In a robot's wrist a short shaft takes a belt pulley's drive to a mitre gear, at up to 6,120 rpm and 0.45 N m. Along the shaft from the point where the two gear axes cross, the gear's bore (8 mm, 3 mm keyway) reaches from 10 to 23 mm and the gear is set by a shim of nominally 0.3 mm behind it, a double-row ball bearing of 8 x 22 x 11 mm sits from 29 to 40, and the pulley (bore 8, 3 mm keyway) from 40 to 50. Both wheels overhang this single bearing, whose inner ring needs a k6 press fit, the keys' tops lie 5.2 mm from the axis, and the wrist is greased; 3,000 are needed a year.

Gear position decides how the mitre pair runs, so the shaft needs firm shoulders. It is turned from C45 steel, 39 mm long, and left bare.

An 11 mm collar between 23.3 and 29 does two jobs: the gear bears on one face through its shim, the bearing on the other. The bearing seat is 8.001 to 8.010 mm. Both ends are 7.99 mm, so the wheels slide on and the bearing passes the pulley end freely before its press fit begins.

Two milled keyways, 3 mm wide, 8 long and 1.8 deep, hold standard 3 x 3 keys. They are deep for an 8 mm shaft, but the wheels fix them. Counting only a 6.2 mm round core, 0.45 N m gives 16 x 450 / (π x 6.2³) = 10 MPa of shear, which C45 carries easily.

The part in FreeCAD (millimetres):

```python
"""Bevel shaft."""

import FreeCAD as App
import Part
from FreeCAD import Vector


def slot(x, z, width, travel):
    """A slot along the shaft, as a face across X."""
    r, low, high = width / 2, z - travel / 2, z + travel / 2
    a, b = Vector(x, -r, low), Vector(x, -r, high)
    c, d = Vector(x, r, high), Vector(x, r, low)
    return Part.Face(Part.Wire([
        Part.LineSegment(a, b).toShape(),
        Part.Arc(b, Vector(x, 0, high + r), c).toShape(),
        Part.LineSegment(c, d).toShape(),
        Part.Arc(d, Vector(x, 0, low - r), a).toShape(),
    ]))


KEYS = {8: (3, 5.2, 5.4)}
BEARINGS = {"30/8": (8, 22, 11)}
MITRE_BACK = 23
SHIM = (14, 0.3, 8)  # DIN 988, behind each mitre gear; chosen from 0.1 to 0.5, to bring the apex within 0.05 of the other axis


def key_top(shaft):
    """The key carries the torque; a set screw on its top keeps the wheel from sliding."""
    return KEYS[shaft][1]


SHAFT_BEARING, SHAFT_SEAT = 29, BEARINGS["30/8"][0] + 0.006  # the seat is turned to the middle of k6
START, END = 11, 50
SHAFT, COLLAR = 7.99, 11
CHAMFER = 0.3
SHAFT_KEY, SHAFT_KEY_LENGTH, SHAFT_KEYS = KEYS[8][0], 8, (17.5, 45)
KEY_SEAT = key_top(8) - SHAFT_KEY


def half_section():
    """The corners (radius, z) of the shaft, up the outside, with its edges broken."""
    shoulder = MITRE_BACK + SHIM[1]
    seat_end = SHAFT_BEARING + BEARINGS["30/8"][2]
    return [
        (0, START),
        (SHAFT / 2 - CHAMFER, START),
        (SHAFT / 2, START + CHAMFER),
        (SHAFT / 2, shoulder),
        (COLLAR / 2 - CHAMFER, shoulder),
        (COLLAR / 2, shoulder + CHAMFER),
        (COLLAR / 2, SHAFT_BEARING - CHAMFER),
        (COLLAR / 2 - CHAMFER, SHAFT_BEARING),
        (SHAFT_SEAT / 2, SHAFT_BEARING),
        (SHAFT_SEAT / 2, seat_end - CHAMFER),
        (SHAFT / 2, seat_end),
        (SHAFT / 2, END - CHAMFER),
        (SHAFT / 2 - CHAMFER, END),
        (0, END),
    ]


points = [Vector(r, 0, z) for r, z in half_section()]
profile = Part.Face(Part.makePolygon(points + points[:1]))
part = profile.revolve(Vector(0, 0, 0), Vector(0, 0, 1), 360)

for z in SHAFT_KEYS:
    keyway = slot(KEY_SEAT, z, SHAFT_KEY, SHAFT_KEY_LENGTH - SHAFT_KEY)
    part = part.cut(keyway.extrude(Vector(1.8 + 0.2, 0, 0)))

result = part
Part.show(result)
```
